- A lead weight of 130 g pulls an underwater camera down and lands on the lake bed first. This part encloses the lead, so that nobody handles it, and takes the knocks.
- Datum: the weight's axis; the joint with the lid at z = 0, lake bed at negative z.
- Lead: radius 9.0 mm at z = −2.1, tapering by 0.55 mm to a rounded end at z = −53.3.
- Lid: Ø21.5 mm, with a spigot of 9.0 mm radius that reaches 2 mm into this part. Three ears of Ø4.4 mm on its edge have Ø2 mm holes at 11.3 mm radius, at 90°, 210° and 330°, for screws of 1.7 × 6 mm that go 4 mm deep.
- Lands at up to 0.2 m/s on stones or mud. If it jams, the line pulls with up to 17 N.
- Water may get in.
- 10,000 a year.

This is a cup that gets knocked, and it needn't be watertight. PC-ABS is tough enough, and one moulding with a 1.6 mm wall does the job. The outside is 10.75 mm in radius at the mouth and tapers by 0.55 mm to a well-rounded end 55 mm down. The taper frees both cavity and core, and leaves 0.15 mm round the lead.

The three screw bosses, Ø4.4 × 8 mm, straddle the skin at 11.3 mm radius. That keeps them out of the lead's room and leaves 1.5 mm of wall inside the screw holes. A jammed sinker puts 17/3 = 6 N on each screw, little for 4 mm of thread.

Two crossed ribs, 1.6 mm thick, run over the rounded end. Their lower edges rise toward the middle, so the sinker lands on four small feet 3 mm below the cup instead of on a dome that would roll. The ribs also take the first scratches from stones. Everything draws along the axis, so the mould needs no slides.

The part in CadQuery (millimetres):

```python
"""Sinker jacket."""

import math
import cadquery as cq

DRAFT = 1
PILOT = {1.7: 1.35, 2: 1.6, 2.5: 2, 3: 2.4}
SINKER_R = 10.75
SINKER_LENGTH = 55
SINKER_WALL = 1.6
SINKER_SCREW_R = 11.3
SINKER_FINS = 3


def tan(degrees):
    return math.tan(math.radians(degrees))


def polar(r, degrees):
    return r * math.cos(math.radians(degrees)), r * math.sin(math.radians(degrees))


def ring_of(r, count, first=0):
    return [polar(r, first + 360 * k / count) for k in range(count)]


SINKER_SCREWS = ring_of(SINKER_SCREW_R, 3, 90)


def sinker_cup(w, top=0):
    r, foot = SINKER_R - w, -SINKER_LENGTH + w
    profile = (
        cq.Sketch()
        .polygon([(0, top), (r, top), (r - 0.55, foot), (0, foot), (0, top)])
        .vertices(cq.selectors.NearestToPointSelector((r - 0.55, foot, 0)))
        .fillet(r - 2)
    )
    return cq.Workplane("XZ").placeSketch(profile).revolve(360, (0, 0), (0, 1))


# Screw bosses, narrower toward the bottom by the draft
boss = cq.Solid.makeCone(2.2, 2.2 - 8 * tan(DRAFT), 8, cq.Vector(0, 0, 0), cq.Vector(0, 0, -1))
bosses = cq.Workplane("XY").pushPoints(SINKER_SCREWS).eachpoint(lambda loc: boss.moved(loc))
result = sinker_cup(0).union(bosses)

# Crossed fins under the foot
fin_length = 2 * SINKER_R - 1.4
for w, h in ((1.6, fin_length), (fin_length, 1.6)):
    fin = (
        cq.Workplane("YX", origin=(0, 0, -SINKER_LENGTH + 10))
        .rect(w, h)
        .extrude(10 + SINKER_FINS, taper=DRAFT)
    )
    result = result.union(fin)

# Sloped notches in the fins
for plane in ("XZ", "YZ"):
    notch = (
        cq.Workplane(plane)
        .polyline([
            (0, -SINKER_LENGTH - 0.2),
            (-12, -SINKER_LENGTH - SINKER_FINS - 1),
            (12, -SINKER_LENGTH - SINKER_FINS - 1),
        ])
        .close()
        .extrude(1, both=True)
    )
    result = result.cut(notch)

# Hollow and pilot holes
pilots = cq.Workplane("XY").pushPoints(SINKER_SCREWS).circle(PILOT[1.7] / 2).extrude(-6.5)
result = result.cut(sinker_cup(SINKER_WALL)).cut(pilots)
```
